A countertop machine keeps its electrics upright behind the drives, where a technician reaches them from the rear. This part carries them. Positions are (x, z) in mm from the centre plane and the counter.

1. Two side frames offer flanges in one plane, with M4 nuts at (±132, 250) and (±132, 428).
2. Power supply: 159 x 97 mm, 0.5 kg, centred at (0, 402), with M3 threads in its back at x ±39.
3. Circuit board: 150 x 90 mm, centred at (0, 285), on press-in standoffs for 4.2 mm holes at its corners, 5 mm in from each edge.
4. The machine's rear cover screws to 35 mm spacers that stand here at (±105, 434) and need M4 threads.
5. Cables pass from front to rear at (±110, 335) and (±110, 400), through grommets for 20 mm holes.
6. It must fit between x ±145, below z 460, and conduct to earth.
7. 2,400 are needed a year.

Everything here mounts in one plane, so a flat sheet will do. With no bends, all holes come from one laser cut and keep their places to each other.

Galvanised steel conducts to the frames through its screws. At 2 mm it holds clinch nuts and press-in standoffs firmly. The frames support both sides, so it needs no flanges to carry the 0.5 kg supply.

The sheet is 276 x 224 mm, from z 232 to 456, with 4 mm corner radii. The supply sits at the top and the board below it, with 23.5 mm between them for wiring. The four grommets lie outside both, so cables reach the board's edges without crossing the supply.

Mounting holes are 5 mm for M4 screws, which takes up the spread between the two frames. The supply's holes are 3.4 mm. Two clinch nuts hold the rear cover's spacers, so the cover comes off without disturbing the tray.

The model, in CadQuery:

```python
"""Electrical tray. x and z are the brief's; y runs to the rear, and the tray lies against the frames' flanges at y = 293."""

import cadquery as cq

SHEET = 2
FRAME_Y1 = 293
TRAY_SCREW_X = 132
TRAY_SCREW_ZS = (250, 428)
REAR_TOP_SCREW = (105, 434)
CLINCH_M4 = 5.4
TRAY_HALF, TRAY_Z0, TRAY_Z1, TRAY_Y = 138, 232, 456, FRAME_Y1 + SHEET
GROMMETS = [(side * 110, z) for side in (-1, 1) for z in (335, 400)]
SUPPLY_AT = (0, 402)
SUPPLY_SCREWS = (-39, 39)
BOARD_W = 150
BOARD_H = 90
BOARD_Z = 285
BOARD_HOLE_INSET = 5


def facing(y):
    """The plane at depth y: x, z; it faces the front."""
    return cq.Workplane("XZ", origin=(0, y, 0))


def pair(u, v):
    return [(-u, v), (u, v)]


BOARD_HOLES = [(sx * (BOARD_W / 2 - BOARD_HOLE_INSET), sy * (BOARD_H / 2 - BOARD_HOLE_INSET)) for sx in (-1, 1) for sy in (-1, 1)]

tray = (
    facing(TRAY_Y)
    .center(0, (TRAY_Z0 + TRAY_Z1) / 2)
    .rect(2 * TRAY_HALF, TRAY_Z1 - TRAY_Z0)
    .extrude(SHEET)
    .edges("|Y")
    .fillet(4)
)
for places, d in (([at for z in TRAY_SCREW_ZS for at in pair(TRAY_SCREW_X, z)], 5), (pair(*REAR_TOP_SCREW), CLINCH_M4), (GROMMETS, 20),
                  ([(SUPPLY_AT[0] + x, SUPPLY_AT[1]) for x in SUPPLY_SCREWS], 3.4), ([(x, BOARD_Z + z) for x, z in BOARD_HOLES], 4.2)):
    tray = tray.cut(facing(TRAY_Y).pushPoints(places).circle(d / 2).extrude(SHEET))

result = tray
```
